Design the lid for the underside of a robot's base. It covers a 200 mm round opening through which a belt and motor are serviced. It lies in a recess 226 mm across and 9 mm deep, on a rubber ring that is 1.6 mm thick when pressed. Six M4 threads wait on a 214 mm circle, the first at 0 degrees; the button heads are 2.2 mm high. The foot stands on a flat table, so neither lid nor heads may reach the mouth of the recess. It carries no load except the pressure of the seal, but it sees splashes and dust. Yearly need: 300.

This is a flat disc, so I cut it from sheet by laser, holes included, and paint it. No tool is needed.

The depth decides the thickness. From 9 mm I take 1.6 for the seal and 2.2 for the heads, which leaves 5.2. A 4 mm sheet keeps 1.2 mm of air above the table. I don't go thinner, because the screws stand 107 mm apart and the plate has to press the seal between them.

Aluminium 5052 resists splashes even where the paint is scratched, and the disc weighs 0.43 kg; steel would be about three times that on an arm that gets lifted. The outside is 225 mm, half a millimetre clear of the recess all round. The 4.5 mm holes leave 3.25 mm of metal to the rim.

The part in OpenSCAD (millimetres):

```openscad
// Bottom plate.

$fn = 360;

CLEARANCE = 4.5;  // M4
HATCH_D = 200;
HATCH_SEAT_D = 226;
PANEL_T = 4;  // connector plate and bottom plate
HATCH_SCREWS = 6;

module hatch_blank() {
    difference() {
        circle(d = HATCH_SEAT_D - 1);
        for (k = [0 : HATCH_SCREWS - 1])
            rotate(360 * k / HATCH_SCREWS)
                translate([(HATCH_D + 14) / 2, 0])
                    circle(d = CLEARANCE);
    }
}

linear_extrude(PANEL_T)
    hatch_blank();
```
